A driverless warehouse truck has two hollow steel legs that run close to the floor. If it grounds on a threshold or a dock plate, something must touch before the leg does.

- Protect the underside of the leg just behind its wheel arch, over at least 200 mm.
- The leg is a box 114.3 mm wide with 12.7 mm outer corner radii. Its underside is 70 mm above the floor.
- The leg ends at the arch's rear face; the protection should run up to that face.
- Keep at least 25 mm above the floor.
- Carry one leg's share of the laden truck, 24 kN.
- It scrapes on concrete and steel edges, indoors.
- 300 a year.

This piece only has to be thick, hard to tear off and cheap. A length of S355 flat bar, 50.8 x 38.1 mm, does that with one saw cut and no drilling. It is welded under the leg.

The 38.1 mm side stands upright, so the bar's underside is 70 - 38.1 = 31.9 mm above the floor. That keeps the clearance asked for, and the bar meets an obstacle well before the box does.

The box is flat underneath for 114.3 - 2 x 12.7 = 88.9 mm. A bar 50.8 mm wide sits on that flat and is welded along both sides.

The length is 225.5 mm, ending at the arch. Spread over the whole bar, 24 kN presses with only 24,000 / (50.8 x 225.5) = 2.1 MPa. Wear decides the thickness, not strength.

CAD program (OpenSCAD, mm):

```openscad
// Leg skid, drawn standing on end: z runs along the leg, from the bar's far end to the arch, and the 38.1 mm side, upright on the truck, lies along y.

$fn = 96;

T10 = 9.53;
WHEELBASE = 1453;
ARCH_R = 153;
ARCH_Y0 = WHEELBASE - ARCH_R - T10;
SKID_Y = 1065;
SKID = [50.8, 38.1];

translate([-SKID[0] / 2, -SKID[1] / 2, 0])
    cube([SKID[0], SKID[1], ARCH_Y0 - SKID_Y]);
```
